We need the first pinion of a robot's gear train. It plugs into a servo motor's hollow shaft and drives a wheel of 80 teeth, module 1.5, pressure angle 20°, at a centre distance of 72.75.

Take z from the motor's mounting face. The hollow shaft is 30 outside and 18.01 in the bore, which runs from a closed floor at z = −6 to the shaft's end at z = 22. A 5 mm spring pin crosses it at z = 14. The wheel's teeth lie from z = 34 to 48 and are already thinned by 0.045; the mesh should have 0.09 of backlash.

Torque is 15.8 N m rated and 30 N m peak, both ways, at up to 3,000 rpm, in oil. Each robot has three, so 1,200 a year.

The centre distance fixes the teeth: 2 × 72.75 / 1.5 − 80 = 17. At peak the tooth force is 30 / 0.01275 = 2.35 kN over 14 mm, about 370 MPa at the root with a form factor of 0.30. That calls for a hardened gear, so it is 16MnCr5: turned, cross-drilled, hobbed, case-hardened and ground on the shank.

Shank and teeth are one piece, because a root diameter of 21.75 leaves little room for a bore and key. The 18 mm shank starts at z = −5, 1 mm clear of the bore's floor. With a shank drawn right down to the floor at z = −6, one that is slightly long would stand there before the pin's holes meet.

At the 5 mm cross hole the shank sees roughly 34 MPa in torsion at peak. Bending is the larger load: the force on the flank, 2.35 / cos 20° = 2.5 kN, acts 19 mm beyond the motor shaft's end. That is 48 N m at the shaft's end and about 34 N m at the hole, or some 110 MPa on the section that the hole leaves. Case-hardened 16MnCr5 bears both.

The teeth run from z = 32 to 50, 2 mm past the wheel at each end, so a small axial error costs no contact width. They start 10 mm clear of the motor shaft. Each tooth is thinned by 0.045, which gives the 0.09 with the wheel.

The model, in build123d:

```python
"""Motor pinion."""

import math
from collections import namedtuple
from build123d import *

BACKLASH = {1.5: 0.045, 2: 0.06, 3: 0.09}


def polar(radius, angle, centre=(0, 0)):
    return centre[0] + radius * math.cos(math.radians(angle)), centre[1] + radius * math.sin(math.radians(angle))


Stage = namedtuple("Stage", "module pinion wheel z0 z1")  # z0 to z1: the wheel's teeth; the pinion's stand 2 further each way
FIRST = Stage(1.5, 17, 80, 34, 48)
PINION_SHANK, PINION_PIN_AT = 18, 14


def prism(outline, z0, z1, at=Plane.XY, mode=Mode.ADD):
    extrude(at.offset(z0) * outline, z1 - z0, dir=at.z_dir, mode=mode)


def mill_off(outline, z0, z1, at=Plane.XY):
    prism(outline, z0, z1, at, Mode.SUBTRACT)


def section(points, edge=0):
    """A half section through corners (r, z), with its outside corners chamfered."""
    corners, turn = [], sum(a[0] * b[1] - a[1] * b[0] for a, b in zip(points, points[1:] + points[:1]))
    for before, here, after in zip(points[-1:] + points, points, points[1:] + points[:1]):
        here, back, on = Vector(here), Vector(before) - Vector(here), Vector(after) - Vector(here)
        if edge and here.X and on.cross(back).Z * turn > 0 and abs(back.dot(on)) < 1e-6 and min(back.length, on.length) > 1.9 * edge:
            corners += [here + back.normalized() * edge, here + on.normalized() * edge]
        else:
            corners.append(here)
    return Face(Wire.make_polygon([(c.X, 0, c.Y) for c in corners]))


def steps(z, *lengths):
    """Corners of a stepped shaft or bore that starts at z: each length is (diameter, where it ends)."""
    corners = []
    for d, end in lengths:
        corners += [(d / 2, z), (d / 2, end)]
        z = end
    return corners


def turn(outside, inside=None, edge=0.5, mode=Mode.ADD):
    """Revolves the section between an outside and a bore, both listed from the same end."""
    inside = inside or [(0, outside[0][1]), (0, outside[-1][1])]
    revolve(section(outside + inside[::-1], edge), Axis.Z, mode=mode)


def bore(spots, d, mouth, floor, lead=0, at=Plane.XY):
    """Holes from mouth to floor, with a lead-in chamfer."""
    way = math.copysign(1, floor - mouth)
    entry = [(d / 2 + lead, mouth), (d / 2, mouth + way * lead)] if lead else [(d / 2, mouth)]
    tool = Solid.revolve(section([(0, mouth), *entry, (d / 2, floor), (0, floor)]), 360, Axis.Z)
    add([at.location * Pos(*spot) * tool for spot in spots], mode=Mode.SUBTRACT)


def cross_hole(d, z, across):
    """For a pin through a shaft or hub, along x."""
    bore([(0, z)], d, -across / 2, across / 2, at=Plane.YZ)


def flank(module, teeth):
    """Radius and half angle at the root, and at three points of the involute; the last lies beyond the tip."""
    pitch, pressure = module * teeth / 2, math.radians(20)
    base, root, tip = pitch * math.cos(pressure), pitch - 1.25 * module, pitch + 1.2 * module
    involute = lambda r: math.tan(a := math.acos(min(base / r, 1))) - a
    half = lambda r: math.degrees((math.pi / 2 - BACKLASH[module] / module) / teeth + involute(pitch) - involute(r))
    low = max(root, base)
    return [(r, half(r)) for r in (root, low, low + 0.4 * (tip - low), tip)]


def hob(module, teeth, z0, z1):
    """Cuts the gaps of involute teeth from z0 to z1; one tooth stands on +x."""
    root, *side = flank(module, teeth)
    edges = []
    for k in range(teeth):
        middle = 360 * k / teeth
        up, down = ([polar(r, middle + way * a) for r, a in side] for way in (-1, 1))
        edges += [Edge.make_three_point_arc(*up), Edge.make_line(up[2], down[2]), Edge.make_three_point_arc(*down[::-1])]
        gap = [down[0], polar(root[0], middle + root[1]), polar(root[0], middle + 360 / teeth - root[1]), polar(side[0][0], middle + 360 / teeth - side[0][1])]
        edges += [Edge.make_line(a, b) for a, b in zip(gap, gap[1:]) if math.dist(a, b) > 1e-6]
    mill_off(Face(Wire.make_circle(side[2][0] + 1), [Wire(edges)]), z0 - 0.5, z1 + 0.5)


def tip(module, teeth):
    return module * (teeth + 2)


with BuildPart() as pinion:
    turn(steps(-5, (PINION_SHANK, FIRST.z0 - 2), (tip(FIRST.module, FIRST.pinion), FIRST.z1 + 2)))  # starts 1 clear of the bore's floor, so that the pin's holes can meet
    hob(FIRST.module, FIRST.pinion, FIRST.z0 - 2, FIRST.z1 + 2)
    cross_hole(5, PINION_PIN_AT, PINION_SHANK)

result = pinion.part
```
